This is the upright face that a pallet meets on a driverless stacker. Heights are from the forks' top, sideways sizes from the middle. The forks lie from 144 to 334 off the middle, and the floor is 90 below. A bent frame 12 thick surrounds the face; its inside is 322 off and 348 up, with corners of 58 radius. Two uprights stand edge-on behind, 210 to 230 off.

In an emergency stop the load pushes on it with 3 kN. Three devices sit on its back, on M4 screws: a camera at 210 up, screws 52 off each way, which looks out through an opening 80 × 22; a light switch at 40 up, screws 22 off, with a 20 mm beam; and a box 150 to the near side, screws at 168 and 212 up. Nothing may catch the pallet. Build rate: 200 a year.

Pallets slide against this face, so it has to be flat and stiff between the two uprights, 420 apart. If a 100 mm high strip takes the whole 3 kN, spread out, and the camera's opening leaves 78 of it in the middle, a 10 mm plate sees 3,000 × 420 / 8 / (78 × 10² / 6) = 121 MPa. S355 plate, laser cut, carries that and welds to forks, frame and uprights.

The outline fills the frame, with corners of 58.5 radius that clear its bends. The straight edges need play too: a plate 644 wide in a frame 644 inside, with a tongue 288 wide between forks 288 apart, might not drop in. So the plate is 642 wide and its tongue 286, which leaves 1 mm on each side of both, and there is 1 mm at the top; the welds bridge that. Between the forks a tongue runs down to 60 below their top, which closes the gap and still leaves 30 to the floor. The camera looks through an 80 × 22 slot and the switch through a 20 mm hole. All six screws go in from the front, in countersinks sunk just below the surface, so no head meets the pallet.

The part in CadQuery (millimetres):

```python
"""Face plate. x is sideways from the middle, with the near side at -x; y is up from the floor, so the forks' top is at 90; z is 0 on the back and 10 on the pallet's side."""

import cadquery as cq

FORK_Y = 239
FORK_W = 190
FORK_TOP = 90
CARRIAGE_TOP = 450
BAND_T = 12
BAND_R = 58
FACE_T = 10
FACE_PLAY = 1  # to the frame's sides and top and to each fork; the welds bridge it
CARRIAGE_HALF = FORK_Y + FORK_W / 2
CAMERA_Z = 300
PALLET_SWITCH_Z = 130
JUNCTION = (-150, 280)
CAMERA_SCREWS = [(x, CAMERA_Z) for x in (-52, 52)]
PALLET_SCREWS = [(x, PALLET_SWITCH_Z) for x in (-22, 22)]
JUNCTION_SCREWS = [(JUNCTION[0], JUNCTION[1] + y) for y in (-22, 22)]
FACE_SCREWS = CAMERA_SCREWS + PALLET_SCREWS + JUNCTION_SCREWS
CLEAR = {3: 3.4, 4: 4.5, 5: 5.5, 6: 6.6, 8: 9, 10: 11, 12: 13.5, 16: 17.5}  # ISO 273 clearance holes

gap = FORK_Y - FORK_W / 2 - FACE_PLAY
half = CARRIAGE_HALF - BAND_T - FACE_PLAY
top = CARRIAGE_TOP - BAND_T - FACE_PLAY

result = (
    cq.Workplane("XY")
    .polyline([
        (gap, 30), (gap, FORK_TOP), (half, FORK_TOP), (half, top),
        (-half, top), (-half, FORK_TOP), (-gap, FORK_TOP), (-gap, 30),
    ])
    .close()
    .extrude(FACE_T)
    .edges("|Z").edges(">Y")
    .fillet(BAND_R + 0.5)
    .faces(">Z").workplane(origin=(0, 0, FACE_T))
    .pushPoints([(0, PALLET_SWITCH_Z)])
    .hole(20)
    .pushPoints([(0, CAMERA_Z)])
    .slot2D(80, 22)
    .cutThruAll()
    .pushPoints(FACE_SCREWS)
    .cskHole(CLEAR[4], 9.2, 90)
)
```
